- Job: protects a robot's cables where they pass up through a steel pipe on its slewing axis.
- Motion: the loose, greased bundle twists up to 170 degrees either way and rubs on whatever surrounds it, for the life of the machine.
- Pipe: upright, 57.91 mm bore, 166 mm long, chamfered 1.5 mm inside at its ends.
- Above the pipe: nothing wider than its 65 mm outside, as a shaft seal is fitted over that end.
- Below the pipe: a hole of 62 mm.
- Clear way: at least 50 mm, since the cable plugs are drawn through one by one.
- The cables must not touch either rim of the pipe.
- It must neither turn nor drop out.
- Quantity: 500 a year.

Cables that rub on a steel edge wear through, so the liner must be slippery and cover both rims. Acetal slides well on a cable sleeve and is unharmed by grease. At 500 a year it is turned from tube, which saves a mould.

A 2 mm wall leaves a 54 mm bore for the plugs. The outside is 58 mm, 0.09 over the pipe's bore, so a light press keeps the liner from turning at room temperature. That strains the plastic by only 0.16%. But acetal shrinks about 0.1 mm per metre and kelvin more than steel, so some 16 K of cooling undoes the press, and creep slackens it too. The liner is therefore pressed in dry, with no grease on its outside and no oil in the pipe. The bundle drags on greased acetal with a friction of about 0.1 at a radius of 27 mm, while the same force holds the liner on dry steel with at least 0.2 at 29 mm, which is twice the grip it needs as long as that gap stays dry. The weak spot is grease from the bundle that creeps in behind a slack liner: friction is then about 0.1 on both sides, and only the radii, 29 to 27 mm, still favour the grip, by 7%. That is too little to rely on, so a paint mark across collar and pipe on the first robots must show whether the liner turns. If it does, the collar needs a positive lock to the pipe.

The liner hangs by a 64 mm collar on the pipe's upper end, just inside the 65 mm that the seal needs. It stands out 4 mm at top and bottom, which makes it 174 mm long. Its bore is chamfered 1 mm at both ends, where the bundle bends away.

CAD program (FreeCAD, mm):

```python
"""Pipe liner."""

import FreeCAD as App
import Part
from FreeCAD import Vector


def steps(start, *lengths, edge=0.5):
    """The (diameter, z) outline of steps (diameter, up to z) with chamfered edges; a negative edge makes it a bore."""
    points, outer = [], lambda a, b: (a - b) / edge > 2.5
    for k, (d, end) in enumerate(lengths):
        points += [(d - 2 * edge, start), (d, start + abs(edge))] if k == 0 or outer(d, lengths[k - 1][0]) else [(d, start)]
        points += [(d, end - abs(edge)), (d - 2 * edge, end)] if k == len(lengths) - 1 or outer(d, lengths[k + 1][0]) else [(d, end)]
        start = end
    return points


PIPE_D = 65
PIPE_BORE = 58
PIPE_LENGTH = 166
LINER_WALL, LINER_OVER = 2, 4  # the harness slides on the pipe's liner, which hangs by its collar and stands out at both ends
LINER = (steps(-LINER_OVER, (PIPE_BORE, PIPE_LENGTH), (PIPE_D - 1, PIPE_LENGTH + LINER_OVER)),
         steps(-LINER_OVER, (PIPE_BORE - 2 * LINER_WALL, PIPE_LENGTH + LINER_OVER), edge=-1))


def turn(outside, inside):
    """Revolves a turned outline about z."""
    points = [Vector(d / 2, 0, z) for d, z in [*outside, *inside[::-1]]]
    profile = Part.Face(Part.makePolygon(points + points[:1]))
    return profile.revolve(Vector(0, 0, 0), Vector(0, 0, 1), 360)


result = turn(*LINER)
Part.show(result)
```
